The face half of a toy robot's round head closes on a rear half at the seam y = 0 (mm, y forward, z from the floor), with one 1.7 × 6 screw from behind at x 0, z 52.8. Between them the halves grip a 6.4 square neck post at z 46.05 to 48.05, with a 9.4 flange above and below, two ear caps with 3.2 stems at z 55 on side flats at x ±17.9, and a crown strip 6.4 wide that reaches y 7.5 and has lugs 4.6 to each side with their undersides at z 70.4; a dark visor, 25 wide from z 54.9 to 68.7, fits from inside. A child may press the crown with 50 N and twist the head with 0.34 N m; 200,000 a year.

Most of the head's neighbours are trapped, so this shell is mainly a set of half seats round a visor opening. It is moulded in ABS, pulled forward, with a 1.2 wall.

The floor carries the press and the twist. It is flat inside at z 47.9 and so about 1.9 thick where it sits between the neck's flanges, with a half notch of 6.5 for the square.

One screw low in the head cannot hold the top of the seam in line, so two 1.4 pins at x ±12.4, z 66 enter the rear half. The screw's boss enters it too, by 0.5.

Shelves at z 70.3 carry the crown strip's lugs. The ear stems lie in half bores of 3.3.

Round the visor a frame 1.8 wide stands 0.9 proud, and a raised band joins it to the crown strip. A groove 0.7 wide and 0.5 deep runs from the frame to each ear.

The band is 6.4 wide at the crown strip's slot, as the slot is, and narrows to 6.0 at the frame, so that it leaves the mould. If it ended 7.0 wide, a 0.3 shoulder on each side would face the seam above the skin, where neither half of the mould can draw.

CAD program (FreeCAD, mm):

```python
"""Head front. Here the face looks toward -y, so forward is negative."""

import math
import FreeCAD as App
import Part
from FreeCAD import Vector

WALL = 1.2
PLAY = 0.1
FRONT, REAR = -1, 1  # the shells part at y = 0
SIDES = 1, -1
PILOT = 1.35
BOSS = 3.8
SEAT = 1.0
SPIGOT = 0.5
LONG = 6
HEAD_Z, HEAD_R = 55, 19
HEAD_BOWL = [(2.5, 46), (8, 46.2), (12, 46.5), (14.5, 47), (16.3, 47.8), (17.5, 48.9), (18.4, 50.6), (18.9, 53)]  # radius, z
HEAD_DEPTH = {FRONT: 21.3, REAR: 17}
HEAD_BROW = {FRONT: 0.6, REAR: 1.3}  # how much fuller the dome is than an ellipse, four fifths of the way up
HEAD_CHIN = {FRONT: 1.0, REAR: 0}  # and how much fuller the bowl would be at its floor if it were HEAD_R wide there
HEAD_FULL = {FRONT: 2.25, REAR: 1.95}  # 2 is an ellipse in plan
VISOR = [(0, 68.7), (3.6, 68.3), (7, 66.7), (10, 63.6), (12, 59.8), (12.6, 57), (11.8, 55.5), (9.6, 55), (5, 54.9), (0, 54.9)]  # x, z
FRAME_W, FRAME_UP = 1.8, 0.9
GROOVE_Z, GROOVE_W, GROOVE_DEEP = 56.7, 0.7, 0.5
CROWN_W = 6.4
CROWN_Y = (-7.5, 11.8)
CROWN_LUG, CROWN_SHELF = (4.6, 5), 70.3  # lugs' reach in x and length, the shelf that they lie on
GATE_ROOM = 0.7  # beside a lug, for the stub of its gate
EAR_X = 17.9
EAR_STEM = 3.2
HEAD_SCREW_Z = 52.8
HEAD_FLOOR = 47.9  # flat inside, so that the bowl is thickest where it bears on the neck
HEAD_PIN, HEAD_PIN_D = (12.4, 66), 1.4
TORSO_TOP = 45.2
NECK_KEY = 6.4


def step(start, length, angle):
    return start[0] + length * math.cos(math.radians(angle)), start[1] + length * math.sin(math.radians(angle))


def bearing(a, b):
    return math.degrees(math.atan2(b[1] - a[1], b[0] - a[0]))


def slope(angle):
    return math.tan(math.radians(angle))


def post(at, way, d, length, draft=0.5):
    """A round boss or hole, d across at its start, that widens along way."""
    if draft:
        return Part.makeCone(d / 2, d / 2 + length * slope(draft), length, at, way)
    return Part.makeCylinder(d / 2, length, at, way)


def pilot(at, way, grip):
    """The hole in which a screw forms its thread, 0.8 deeper than the screw reaches."""
    return post(at + way * (grip + 0.8), way * -1, PILOT - 0.05, grip + 1.3)


def rib(x, z, y, side, length=22, draft=0.5):
    """A rib along y that spans x and z at its free edge y, and thickens toward the wall on that side."""
    (x0, x1), (z0, z1) = sorted(x), z
    ends = []
    for at, grow in ((y + side * length, length * slope(draft)), (y, 0)):
        corners = [Vector(x0 - grow, at, z0 - grow), Vector(x1 + grow, at, z0 - grow),
                   Vector(x1 + grow, at, z1 + grow), Vector(x0 - grow, at, z1 + grow)]
        ends.append(Part.makePolygon(corners + corners[:1]))
    return Part.makeLoft(ends, True, True)


def block(x, y, z):
    (x0, x1), (y0, y1), (z0, z1) = sorted(x), sorted(y), sorted(z)
    return Part.makeBox(x1 - x0, y1 - y0, z1 - z0, Vector(x0, y0, z0))


def both(half):
    """An outline, anticlockwise, from its +x half given from the top down."""
    return [*half[::-1], *((-x, z) for x, z in half if x)]


def prism(outline, z, height):
    """An outline in plan, drawn up from z."""
    corners = [Vector(x, y, z) for x, y in outline]
    return Part.Face(Part.makePolygon(corners + corners[:1])).extrude(Vector(0, 0, height))


def running(lengths):
    """The distance from the start to each point, from the lengths between them."""
    run = [0]
    for length in lengths:
        run.append(run[-1] + length)
    return run


def reached(run, s):
    """How many of the points in run lie no farther than s."""
    return sum(r <= s for r in run)


def smooth(rows, count):
    """Rows at even steps on curves through the given ones, without overshoot."""
    steps = [math.dist(a, b) for a, b in zip(rows, rows[1:])]
    rates = [[(v - u) / h for u, v in zip(a, b)] for a, b, h in zip(rows, rows[1:], steps)]
    slopes = [rates[0], *([2 * p * q / (p + q) if p * q > 0 else 0 for p, q in zip(a, b)] for a, b in zip(rates, rates[1:])), rates[-1]]
    run, out = running(steps), []
    for i in range(count):
        s = run[-1] * i / (count - 1)
        k = min(reached(run, s), len(steps)) - 1
        t, h = (s - run[k]) / steps[k], steps[k]
        out.append([(1 + 2 * t) * (1 - t) ** 2 * a + t * (1 - t) ** 2 * h * p + t * t * (3 - 2 * t) * b + t * t * (t - 1) * h * q
                    for a, b, p, q in zip(rows[k], rows[k + 1], slopes[k], slopes[k + 1])])
    return out


def grown(profile, gap):
    """A profile moved to its right by gap."""
    near = zip(profile[:1] + profile[:-1], profile[1:] + profile[-1:])
    return [step(p, gap, bearing(a, b) - 90) for p, (a, b) in zip(profile, near)]


def spline(points, ways):
    """A cubic curve that meets the points at parameters 0, 1, 2... and has the two ways as its derivatives at the ends."""
    n = len(points) - 1
    factors, rests = [0.0], [ways[0]]
    for i in range(1, n):
        factor = 1 / (4 - factors[-1])
        rests.append(((points[i + 1] - points[i - 1]) * 3 - rests[-1]) * factor)
        factors.append(factor)
    rates = [ways[1]]
    for factor, rest in zip(factors[::-1], rests[::-1]):
        rates.append(rest - rates[-1] * factor)
    rates = rates[::-1]
    poles = [points[0], points[0] + rates[0] * (1 / 3)]
    for k in range(1, n):
        poles.append(points[k] * 2 + rates[k] * (2 / 3) - points[k + 1] + rates[k + 1] * (1 / 3))
    poles += [points[n] - rates[n] * (1 / 3), points[n]]
    curve = Part.BSplineCurve()
    curve.buildFromPolesMultsKnots(poles, [4] + [1] * (n - 1) + [4], [float(k) for k in range(n + 1)], False, 3)
    return curve.toShape()


def bow(z, half, depth, full, way, lean=1.5, fall=0.0, past=1.0, count=8):
    """A level section that bulges by depth toward way (an angle in plan) and starts past behind the middle plane. Its flanks lean in for draft."""
    fine = [(half + past * slope(lean), -past)]
    for k in range(201):
        c, s = (abs(f(k * math.pi / 400)) ** (2 / full) for f in (math.cos, math.sin))
        deep = (depth - fall * c * c) * s
        fine.append(((half - deep * slope(lean)) * c * (k < 200), deep))
    run = running(math.dist(a, b) for a, b in zip(fine, fine[1:]))
    quarter = []
    for k in range(count):
        s = run[-1] * k / count
        i = reached(run, s) - 1
        quarter.append([u + (v - u) * (s - run[i]) / (run[i + 1] - run[i]) for u, v in zip(fine[i], fine[i + 1])])
    turn = App.Rotation(Vector(0, 0, 1), way)
    points = [turn.multVec(Vector(b, a, z)) for a, b in [*quarter, fine[-1], *((-a, b) for a, b in quarter[::-1])]]
    ways = [turn.multVec(Vector(end, -slope(lean), 0)).normalize() * (run[-1] / count) for end in (1, -1)]
    return Part.Wire([spline(points, ways), Part.LineSegment(points[-1], points[0]).toShape()])


def head_depth(side, r, z):
    """How far the head reaches to that side at height z, where it is r to each ear."""
    return r / HEAD_R * (HEAD_DEPTH[side] + 2.6 * HEAD_BROW[side] * (max(z - HEAD_Z, 0) / HEAD_R) ** 2 + HEAD_CHIN[side] * (min(z - HEAD_Z, 0) / (HEAD_Z - HEAD_BOWL[0][1])) ** 2)


def skull(side, gap=0.0):
    """Half of the head, gap outside its skin."""
    dome = [step((0, HEAD_Z), HEAD_R, a) for a in (0, 10, 20, 30, 40, 50, 60, 70, 78, 85)]
    skin = smooth(HEAD_BOWL + dome, 22)
    sections = [bow(z, r, r - row[0] + head_depth(side, *row), HEAD_FULL[side], 90 * side, past=(0.8 - gap / 5) * r / 10)
                for (r, z), row in zip(grown(skin, gap), skin)]
    return Part.makeLoft(sections, True, False, False, 8)


def foremost(shape):
    return min(shape.Faces, key=lambda f: f.CenterOfMass.y)


def visor_prism(gap, lean=0.15):
    """The visor's outline grown by gap, drawn out along y; it narrows forward by lean."""
    half, ends = [(-VISOR[-2][0], VISOR[-2][1]), *VISOR[::-1], (-VISOR[1][0], VISOR[1][1])], []
    for y, more in ((-6, lean), (-24, -lean)):
        line = grown(half, gap + more)[1:-1]
        edges = []
        for s in SIDES:
            curve = Part.BSplineCurve()
            curve.interpolate(Points=[Vector(s * x, y, z) for x, z in line[::s]],
                              InitialTangent=Vector(s, 0, 0), FinalTangent=Vector(-s, 0, 0))
            edges.append(curve.toShape())
        ends.append(Part.Wire(edges))
    return Part.makeLoft(ends, True, True)


def crown_prism(gap=0.0, flare=0.0):
    """The crown strip's outline, gap larger; as the slot in the shells it flares toward their seam."""
    half = CROWN_W / 2 + gap
    return prism(both([(half, CROWN_Y[1] + gap), (half + flare, 0), (half, CROWN_Y[0] - gap)]), HEAD_Z + 11, 12)


def head_half(side, room_less):
    """What both head shells share: the floor, ear seats, shelves for the crown strip and pin bosses."""
    room = skull(side, -WALL).common(wedge(EAR_X - WALL, side))
    room = room.cut(rib((-HEAD_R, HEAD_R), (TORSO_TOP, HEAD_FLOOR), -2 * side, side, 24))
    for s in SIDES:
        at = Vector(s * HEAD_PIN[0], -2 * side, HEAD_PIN[1])
        boss = post(at, Vector(0, side, 0), 3.4, 18)
        room = room.cut(boss.rotated(at, Vector(0, 1, 0), -130 * s))  # the boss's seam lies within the wall
        room = room.cut(rib((s * (CROWN_W / 2 + 0.3), s * (CROWN_LUG[0] + GATE_ROOM + 0.85)), (CROWN_SHELF - 1, CROWN_SHELF), -2 * side, side, 16))
        room = room.cut(rib((s * (CROWN_LUG[0] + GATE_ROOM), s * (CROWN_LUG[0] + GATE_ROOM + 1)), (CROWN_SHELF - 0.9, 75), -2 * side, side, 16))
    return room.cut(room_less)


def wedge(x, side):
    """All between two flats at +-x that lean in for draft."""
    return prism(both([(x - y * side * slope(1), y) for y in sorted((26 * side, -3 * side), reverse=True)]), 40, 40)


def head_openings(gap=0.0):
    """Notches in the seam for the crown strip, the ear caps and the neck's square."""
    key = (NECK_KEY + PLAY) / 2 + gap
    ears = [post(Vector(s * (EAR_X - 2), 0, HEAD_Z), Vector(s, 0, 0), EAR_STEM + PLAY + 2 * gap, 3, 0) for s in SIDES]
    return [crown_prism(gap, 0.12), *ears, block((-key, key), (-key, key), (44, 49))]


frame = skull(FRONT, FRAME_UP).common(visor_prism(FRAME_W, 0.4))
frame = frame.makeFillet(0.7, foremost(frame).Edges)

# from the frame up to the crown strip; no wider than its slot, and narrower forward, so that the mould draws
band = skull(FRONT, FRAME_UP - 0.15).common(
    prism(both([(CROWN_W / 2, CROWN_Y[0] - 0.06), (CROWN_W / 2 - 0.3, -18)]), VISOR[0][1] + 0.5, 8))

grooves = block((-20, 20), (-19, -3), (GROOVE_Z - GROOVE_W / 2, GROOVE_Z + GROOVE_W / 2))
grooves = grooves.cut(skull(FRONT, -GROOVE_DEEP))

shell = skull(FRONT).cut(grooves)
shell = shell.fuse([frame, band])
shell = shell.common(wedge(EAR_X, FRONT))
shell = shell.cut(head_half(FRONT, [post(Vector(0, 2, HEAD_SCREW_Z), Vector(0, -1, 0), BOSS - 0.2, 24)]))
shell = shell.common(block((-30, 30), (-30, 0), (40, 80)))
for opening in [visor_prism(0), *head_openings()]:
    shell = shell.cut(opening)
pins = [post(Vector(s * HEAD_PIN[0], -0.5, HEAD_PIN[1]), Vector(0, 1, 0), HEAD_PIN_D, 2.3, 0) for s in SIDES]
spigot = post(Vector(0, -0.5, HEAD_SCREW_Z), Vector(0, 1, 0), BOSS - 0.5, 0.5 + SPIGOT, 0)
shell = shell.fuse([*pins, spigot])
shell = shell.cut(pilot(Vector(0, SPIGOT, HEAD_SCREW_Z), Vector(0, -1, 0), LONG - SEAT))

result = shell.removeSplitter()
Part.show(result)
```
